This part closes the port of a petrol pump's intake valve and holds the armature and fixed core of its solenoid. Fuel at 6 bar fills it; the coil outside stays dry.

Positions from its inner face, positive outward:
- Valve seat piece: 10.03 mm tail from 0 to 5, with a 14 mm shoulder at 0.
- Armature: 9.6 mm, from 5.5 to 13; it moves outward across a 0.8 mm gap.
- Core: 10.02 mm plug with its pole face at 13.8, and a 12 mm shoulder at 18. This joint stays fuel-tight for life.
- Pump body: 28 mm bore up to 4.6.
- Magnet yoke: 22 mm bore, face at 7. A ring clamps it there with 6.7 kN, which passes to the seat piece.
- Coil former: 12.2 mm bore, from 9.7 outward.

The magnetic flux must cross the gap and not bypass it. Faces at 0 and 18 are held to 0.02 mm. 300,000 a year.

The same piece must lead flux into the armature and yet not short-circuit the gap. It is made of magnetic 430 stainless, with one weak place: a neck round the gap where the 1 mm tube wall is thinned to 0.8 mm. The neck has only 27 mm² of steel, less than half the armature's section, so it saturates and the rest of the flux crosses the gap. At 6 bar its hoop stress is only 0.6 × 5 / 0.8 = 4 MPa.

A 7 mm thick flange, 27.95 mm in diameter, takes the clamp load. Its groove gives a 2 mm O-ring 20% squeeze in the body's bore. A 22.03 mm pilot, 2.2 mm long, presses into the yoke.

The 10 mm bore runs straight through, so seat piece and core share one axis. Everything is turned, with no hardening, and 430 can be laser-welded to the core at the tube's end.

CAD program (CadQuery, mm):

```python
"""Solenoid housing."""

import cadquery as cq

PLAY = 0.05
PRESS = 0.03
EDGE = 0.3
GROOVE_W = 2.5
GROOVE_DROP = 3.2
CAGE_S = 11
HOUSING_BORE = 28
CAGE_L = 9
AIR_GAP = 0.8
SEAT_L = 8
SEAT_NOSE = 2
ARMATURE_S = 31.5
ARMATURE_L, POLE_D, TUBE_D, THIN_WALL = 7.5, 10, 12, 0.8
FLANGE_L, HOUSING_GROOVE_Z, PILOT_L = 7, 2.5, 2.2
WELD_S = 44
YOKE_BORE = 22
SEAT_S = CAGE_S + CAGE_L - SEAT_NOSE
HOUSING_S = SEAT_S + SEAT_L
CORE_S = ARMATURE_S + ARMATURE_L + AIR_GAP


def turned(*corners):
    """A half section revolved about z. Each corner is (diameter, z)."""
    return (
        cq.Workplane("XZ")
        .polyline([(d / 2, z) for d, z in corners])
        .close()
        .revolve(360, (0, 0, 0), (0, 1, 0))
    )


flange, pilot, end, gap = HOUSING_BORE - PLAY, YOKE_BORE + PRESS, WELD_S - HOUSING_S, CORE_S - HOUSING_S
shoulder = FLANGE_L + PILOT_L
groove = HOUSING_BORE - GROOVE_DROP
# The thin neck saturates and sends the flux across the air gap
neck = POLE_D + 2 * THIN_WALL

result = (
    turned(
        (POLE_D, 0),
        (flange, 0),
        (flange, HOUSING_GROOVE_Z - GROOVE_W / 2),
        (groove, HOUSING_GROOVE_Z - GROOVE_W / 2),
        (groove, HOUSING_GROOVE_Z + GROOVE_W / 2),
        (flange, HOUSING_GROOVE_Z + GROOVE_W / 2),
        (flange, FLANGE_L),
        (pilot, FLANGE_L),
        (pilot, shoulder - EDGE),
        (pilot - 2 * EDGE, shoulder),
        (TUBE_D, shoulder),
        (TUBE_D, gap - 2),
        (neck, gap - 1.25),
        (neck, gap + 0.75),
        (TUBE_D, gap + 1.5),
        (TUBE_D, end),
        (POLE_D, end),
    )
    .faces("<Z or >Z")
    .edges()
    .chamfer(EDGE)
)
```
